This lever turns a packing arm's forearm through a push rod. It bolts to a drive face with a 40 mm pilot, seven M6 screws and a 6 mm dowel on a 63 mm circle; the rod's hollow pin, 15 mm in diameter with an M8 screw, sits 160 mm from that axis. The drive gives 430 N m at peak, and the rod, parallel to the upper arm, stands at 33 to 143° to the lever's line. The upper arm, a tube 100 mm in diameter, turns on the same axis and overlaps the lever's plane, whose near face is 22 mm from the tube's mid-plane, in which the rod lies. The two must fold to 30° and then meet on a rubber buffer, 30 mm in diameter and 18 high with an M8 stud, 80 mm along the tube. A 6 mm setting pin enters at radius 82, 35° from the lever's line on the side away from the tube. Needed: 60 a year.

At 30° the tube's side reaches the line between drive axis and pin about 90 mm out. A straight lever would hit it, so this one is hooked: at mid-length its metal lies 37 to 92 mm off that line.

The hook costs strength. At 143° the rod's force is 430 / 0.16 / sin 143° = 4.5 kN. Its line passes 107 mm from the middle of the hook's section and bends it with about 480 N m. With a section 58 x 15 mm, less the setting-pin hole, the stress is about 75 MPa. The rod also lies 29.5 mm beside the middle of the plate's thickness, and that sideways bending adds about 55 MPa. Mild steel S235 stands the 130 MPa, so I don't need a forging or a hardened grade.

The outline is laser-cut from plate. Only the 40 mm pilot bore, the seven screw holes, the dowel and setting-pin holes, the pin's seat and two M8 threads are machined. The screw holes are drilled because 6.6 mm is less than half the plate's thickness, too small for a clean laser cut. That seat is 15 mm wide and 2 deep, with an M8 thread behind it.

A flat land, tilted by 30°, stands in the throat of the hook. The buffer screws into its edge, and its face then lies parallel to the tube's length. It stands 29.5 mm beside the tube's mid-plane, though, where the round side slopes away, so the inner rim of its face touches first and the rubber is squeezed on that side.

CAD program (build123d, mm):

```python
"""Crank."""

import math
from build123d import *

CLEAR = {3: 3.4, 4: 4.5, 5: 5.5, 6: 6.6, 8: 9, 10: 11}
BEARINGS = {6902: (15, 28, 7), 6002: (15, 32, 9), 6202: (15, 35, 11), 6904: (20, 37, 9), 6905: (25, 42, 9)}
LEAD_IN = 0.5
PRESS = 0.02


def polar(radius, count, start=0):
    return [(radius * math.cos(a), radius * math.sin(a)) for a in (math.radians(start + 360 * k / count) for k in range(count))]


def toward(length, angle):
    """A step in the plane of the arm."""
    return Vector(length * math.cos(math.radians(angle)), 0, length * math.sin(math.radians(angle)))


TAIL = 160
BUFFER = (30, 18)
FOLD_STOP, FOLD_BUFFER_AT = 30, 80  # the angle from crank to upper arm when the crank's buffer meets the tube, and how far along it
MASTER_R, MASTER_ANGLE = 82, -35  # the setting pin's hole: radius from the drive axis, and angle from the crank's line
OUTPUT_PILOT = 40
OUTPUT_DOWEL, *OUTPUT_SCREWS = polar(31.5, 8)  # the dowel is pressed into the crank, and slides into the drive's H7 hole
UPPER_D = 100
CRANK_THICK, CRANK_HUB_R, CRANK_TIP_R, CRANK_BELLY, CRANK_THROAT = 15, 45, 21, 92, 37
EYE_LENGTH = 40
EYE_GAP = 2
EYE_FACE = EYE_LENGTH / 2 + EYE_GAP
PIN_SEAT = 2
PLANES = {"x": Plane.YZ, "y": Plane.XZ, "z": Plane.XY}
Y = Vector(0, 1, 0)
CENTRE = [(0, 0)]


def across(axis, at):
    """The sketch plane square to an axis: (y, z) across x, (x, z) across y, (x, y) across z."""
    return PLANES[axis].offset(-at if axis == "y" else at)


def bosses(d, axis, start, end, spots=CENTRE, mode=Mode.ADD):
    with Locations(across(axis, (start + end) / 2)), Locations(*spots):
        Cylinder(d / 2, abs(end - start), mode=mode)


def holes(d, axis, start, end, spots=CENTRE):
    bosses(d, axis, start, end, spots, Mode.SUBTRACT)


def seats(d, axis, mouth, end, spots=CENTRE):
    """Fitting bores with a lead-in at the mouth."""
    holes(d, axis, mouth, end, spots)
    inward = math.copysign(1, end - mouth)
    radii = (d / 2 + LEAD_IN, d / 2)[:: int(-inward if axis == "y" else inward)]
    with Locations(across(axis, mouth + inward * LEAD_IN / 2)), Locations(*spots):
        Cone(*radii, LEAD_IN, mode=Mode.SUBTRACT)


def flat(v):
    return (v.X, v.Z)


def pin_seat(face, back, spot):
    """Takes a rod's hollow pin and its screw, along y."""
    holes(8, "y", face, back, [spot])
    holes(BEARINGS[6902][0], "y", face, face + math.copysign(PIN_SEAT, back - face), [spot])


FOLD_LAND = math.sqrt((UPPER_D / 2) ** 2 - (EYE_FACE + CRANK_THICK / 2 - BUFFER[0] / 2 + 3) ** 2) + BUFFER[1]
FOLD_SEAT = Plane(toward(FOLD_BUFFER_AT, FOLD_STOP) - toward(FOLD_LAND, FOLD_STOP + 90) + Y * CRANK_THICK / 2, x_dir=Y, z_dir=toward(1, FOLD_STOP + 90))

tip = Vector(TAIL, 0)
outer, inner = (tip + Vector(CRANK_TIP_R, 0).rotate(Axis.Z, a) for a in (-10, 155))
heel, neck = (Vector(CRANK_HUB_R, 0).rotate(Axis.Z, a) for a in (200, -25))
with BuildPart() as crank:
    with BuildSketch(Plane.XZ) as outline:
        with BuildLine():
            ThreePointArc(outer, (TAIL / 2, -CRANK_BELLY), heel)
            ThreePointArc(heel, (0, CRANK_HUB_R), neck)
            ThreePointArc(neck, (TAIL / 2, -CRANK_THROAT), inner)
            ThreePointArc(inner, tip + (0, CRANK_TIP_R), outer)
        make_face()
        fillet(outline.vertices().sort_by_distance(neck)[0], 10)
        with Locations(Location(flat(FOLD_SEAT.origin), FOLD_STOP)):  # the buffer's land
            Rectangle(BUFFER[0], BUFFER[0], align=(Align.CENTER, Align.MAX))
    extrude(amount=CRANK_THICK, dir=Y)
    with Locations(FOLD_SEAT):
        Cylinder(4, 14, align=(Align.CENTER, Align.CENTER, Align.MAX), mode=Mode.SUBTRACT)
        Cylinder(3.4, 18, align=(Align.CENTER, Align.CENTER, Align.MAX), mode=Mode.SUBTRACT)
    seats(OUTPUT_PILOT, "y", CRANK_THICK, 0)
    holes(CLEAR[6], "y", 0, CRANK_THICK, OUTPUT_SCREWS)
    seats(6 - PRESS, "y", CRANK_THICK, 0, [OUTPUT_DOWEL])
    seats(6, "y", CRANK_THICK, 0, polar(MASTER_R, 1, MASTER_ANGLE))
    pin_seat(0, CRANK_THICK, (TAIL, 0))

result = crank.part
```
